A gripper's jaws are worked by a small hydraulic cylinder bored into a stainless spindle. We need the piece that closes its open end, guides the rod and keeps the oil in.

Datum: the cylinder's floor, z outward.
- Bore 38 mm, open at z = 49.8.
- The piston is stainless, 37.8 mm across, has a seal round its middle and must not rub the bore. Its front face has to stop at z = 38.
- A 4 mm oil port enters the bore's wall at z = 40 and must stay open.
- The rod is 24.94 mm, stainless.
- An aluminium hand is screwed over the end. It has a 40 mm recess from z = 50 to 62.3, then a 26 mm hole.

Oil at 207 bar stands on the rod's side. The piston runs against the stop with 17 kN. Outside is sea water. Four a year.

It is guide, stop and seal carrier in one, turned from phosphor bronze, on which a stainless rod doesn't gall.

The 25 mm bore guides the rod over 17.3 mm between its chamfers with 0.06 mm of play, which helps to keep the piston off its bore. It isn't enough alone: with the rod drawn in, the piston's back could stray about 0.16 mm and has only 0.1 mm, so the piston's seal has to centre it. With the flange against the spindle, the nose ends at z = 37.7. The piston pushes the gland out through its 0.3 mm of end play and so stops at 38; a nose that ended at 38 would let it run on to 38.3. The nose is 3 mm smaller in radius than the spigot for its first 4.3 mm, so oil gets round it to the port. On that ring 17 kN gives about 77 MPa.

The spigot is 37.95 mm, with a groove for an O-ring of 2 mm cord. A pocket of 33 × 6 mm at the outer end takes the rod seal with its scraper.

A 39.9 mm flange sits in the hand's recess with 0.3 mm of end play. The hand thus holds the gland in, without threads or screws, and bears about 60 MPa at the stop. Sea water comes in round the rod, and in it bronze eats away aluminium, so the flange is bedded in sealant when the hand goes on. While the sealant is wet, the rod is pulled out to the stop, so that the piston presses the flange against the hand; otherwise the gland's first move through its end play would tear the set film.

The model, in FreeCAD:

```python
"""Jaw gland. Its nose stops the piston before it shuts the port, and the hand holds the gland in.
z runs outward, and the cylinder's floor lies at z = 100."""

import FreeCAD as App
import Part
from FreeCAD import Vector
from math import degrees

WRIST_L = 150
JAW_STROKE = 28
OIL_WAY = 4
JAW_BORE = 38
JAW_ROD = 25
JAW_FLOOR = 100
PISTON_L = 10
GLAND_D = 40
GLAND_TOP = 162
GLAND_RING_Z = 146
ROD_SEAL = (33, 6)
SPINDLE_END = WRIST_L - 0.2
JAW_STOP = JAW_FLOOR + PISTON_L + JAW_STROKE
END_PLAY = 0.3  # of the flange in the hand; the piston's push takes it up
NOSE_END = JAW_STOP - END_PLAY


def spun(corners, edge=0.5):
    """Revolves corners (r, z) about z; outside corners get a lead-in chamfer unless they are marked (r, z, 0)."""
    points, broken = [Vector(c[0], 0, c[1]) for c in corners], []
    hand = sum(a.cross(b).y for a, b in zip(points, points[1:] + points[:1]))
    for k, p in enumerate(points):
        a, b = points[k - 1] - p, points[(k + 1) % len(points)] - p
        size = corners[k][2] if len(corners[k]) > 2 else edge
        square = size and p.x > 0 and b.cross(a).y * hand > 0 and abs(degrees(a.getAngle(b)) - 90) < 1 and min(a.Length, b.Length) > 3 * size
        broken += [p + a.normalize() * size, p + b.normalize() * size] if square else [p]
    face = Part.Face(Part.makePolygon(broken + broken[:1]))
    return face.revolve(Vector(0, 0, 0), Vector(0, 0, 1), 360)


def groove(radius, z, width, depth):
    """The corners of a groove in a turned outside, by rising z."""
    return [(radius, z - width / 2, 0), (radius - depth, z - width / 2), (radius - depth, z + width / 2), (radius, z + width / 2, 0)]


spigot, shoulder, (seal, seal_l) = JAW_BORE / 2 - 0.025, JAW_STOP + OIL_WAY, ROD_SEAL
part = spun([(JAW_ROD / 2, NOSE_END), (spigot - 3, NOSE_END), (spigot - 3, shoulder), (spigot, shoulder), *groove(spigot, GLAND_RING_Z, 2.7, 1.5), (spigot, SPINDLE_END),
             (GLAND_D / 2 - 0.05, SPINDLE_END), (GLAND_D / 2 - 0.05, GLAND_TOP), (seal / 2, GLAND_TOP), (seal / 2, GLAND_TOP - seal_l), (JAW_ROD / 2, GLAND_TOP - seal_l)])

result = part
Part.show(result)
```
